Push button and lock in one, for the swivel above a prosthetic knee. Pressed, it frees the swivel; released, it locks again. Datum: swivel axis and the knee head's top, which lies 3.4 below the housing's lower face; mm.

- Housing: a straight channel, 8.08 wide, from 19.2 to 24.1 high, guides the part toward the axis. The recess for the finger is 24 x 12, centred at 21 high; its floor lies 22.3 from the axis and its rim at 25.5. A window in that floor, 11.6 wide and from 19.2 to 26.8 high, lets the lock in.
- Turntable above: underside at 24.6. A notch, 8.08 wide and 2.1 deep, runs from a round race of 13.8 radius out to 16. Inside the race everything must turn free.
- Travel: 3.
- A spring of 2.8 diameter bears on the housing 7 beyond the axis, and needs 14 of length at rest.
- Load: 30 N m of twist when locked.
- Worked by one finger, through trousers.
- 3,000 a year.

This is a small steel part with a face, a tongue and a lug, each in another direction. Metal injection moulding forms it in one piece, with a core pin for the spring's pocket. It is quenched and tempered to 34 HRC, and only the flanks of tongue and lug, which are flush, are ground, to run in the 8.08 mm channel and notch.

The lug is 8 mm wide and stands 12 to 16 mm from the axis, up to 26.5 mm high. Outside the race 2.8 mm of its flank bear, over 1.9 mm of height. 30 N m at 14.6 mm are 2,055 N, or about 390 MPa, which this steel stands. Pressed in 3 mm, its outer corners lie at a radius of 13.6 and clear the race by 0.2.

The tongue is 26 mm long, so that an off-centre push does not jam it. Its end has a pocket, 3 mm wide and 8 deep, that guides the thin spring. The 20 x 8 mm face stands 3 mm proud of the rim, can be felt through cloth, and ends flush when pressed.

CAD program (CadQuery, mm):

```python
"""Rotator button. Its lug stands in the turntable's notch; pressed in, the lug runs inside the turntable's race."""

import cadquery as cq

BUTTON_Z = 21
BUTTON_W = 20
BUTTON_H = 8
BUTTON_FACE = -28.5
BUTTON_BACK = -25.3
CUP_FLOOR = 24.1
TONGUE_W = 8
TONGUE_Z = 19.3
TONGUE_END = 1
BUTTON_SPRING_Z = 21.7
BUTTON_SPRING_POCKET = 8
LOCK_IN = -12
LOCK_OUT = -16
LOCK_TOP = 26.5

top = CUP_FLOOR - 0.1
side = [(BUTTON_BACK, TONGUE_Z), (TONGUE_END, TONGUE_Z), (TONGUE_END, top), (LOCK_IN, top), (LOCK_IN, LOCK_TOP), (LOCK_OUT, LOCK_TOP), (LOCK_OUT, top), (BUTTON_BACK, top)]

button = (
    cq.Workplane("XZ", origin=(0, BUTTON_BACK, BUTTON_Z))
    .rect(BUTTON_W, BUTTON_H)
    .extrude(BUTTON_BACK - BUTTON_FACE)
    .edges("|Y")
    .fillet(3)
    .faces("<Y")
    .edges()
    .fillet(1)
)
tongue = cq.Workplane("YZ").polyline(side).close().extrude(TONGUE_W / 2, both=True)
spring_pocket = (
    cq.Workplane("XZ", origin=(0, TONGUE_END, BUTTON_SPRING_Z))
    .circle(3 / 2)
    .extrude(BUTTON_SPRING_POCKET)
)

result = button.union(tongue).cut(spring_pocket)
```
